This part carries a mixer drum on its fixed spindle. Distances are along the axis from the rear face of the drum's base plate, forward positive.

- Rear bearing 6208 (80 mm outside, 18 wide): −55 to −37, kept in from behind by an 80 × 2.5 circlip.
- Front bearing 6207 (72 mm outside, 17 wide): 43 to 60. The spindle ends at 64.
- Base plate: 0 to 6, hole 98.5 mm.
- Ring gear: −36 to −6, bore 98.2 mm, centred by your part.
- Bracing cone: 102.1 mm inside where it meets your part, at 62.
- A closing disc, 88 mm across, goes on the front end.
- A fixed bracket stands at −70.

Bearings and spindle enter from behind. The full drum loads the front bearing with 5.5 kN downward and the rear with 3.8 kN upward; these directions stay fixed while your part turns. Wet concrete surrounds the front end. Make 1,500 a year.

The load stays still while the hub turns, so the outer rings would creep in a loose seat. Both seats are therefore tight, N7, at 80 and 72 mm.

The hub is turned from thick S235 tube, 133 mm long, from −63 to 70. That clears the bracket by 7 mm. Outside it is 98 mm at the rear, to centre the ring gear, and 102 mm from 6 mm forward. The step bears on the base plate and sets its place.

The bore narrows toward the front, so everything enters from behind. A 73 mm middle bore passes the 72 mm bearing and gives the 80 mm one its shoulder. A 64 mm bore stops the front bearing and clears the spindle's end. The circlip groove leaves a 5.35 mm land behind it.

The closed end's rim is wider than the 88 mm disc, so there is a ledge for its weld. Base, cone and disc are welded on first; then both seats are bored in one set-up, true to each other.

CAD program (CadQuery, mm):

```python
"""Hub."""

import math
import cadquery as cq


BASE_T = 6
SHOULDER_CHAMFER = 0.3
HUB_FROM = -63
HUB = [(98, BASE_T - HUB_FROM), (102, 64)]
HUB_BORE = [(79.98, 5.35), (83.5, 2.65), (79.98, 18), (73, 79), (71.98, 18), (64, 10)]  # DIN 472 groove, N7 seats for the 6208 and 6207


def contour(steps, z=0, side=1, chamfer=1, shoulder=None):
    """(radius, z) along turned steps, or along a bore with side -1; corners that face an end are chamfered."""
    sizes, points = [side * d / 2 for d, _ in steps], []
    for i, (d, length) in enumerate(steps):
        low, high = (max(0, min(shoulder or chamfer, sizes[i] - max(rest))) if rest else chamfer for rest in (sizes[:i], sizes[i + 1:]))
        points += [(d / 2 - side * low, z), (d / 2, z + low), (d / 2, z + length - high), (d / 2 - side * high, z + length)]
        z += length
    return [p for p, q in zip(points, [None] + points) if q is None or math.dist(p, q) > 1e-6]


outside = contour(HUB, HUB_FROM, 1, 1, SHOULDER_CHAMFER)
inside = contour(HUB_BORE, HUB_FROM, -1, 0.5)

result = (
    cq.Workplane("XZ")
    .polyline(outside + inside[::-1])
    .close()
    .revolve(360, (0, 0), (0, 1))
)
```
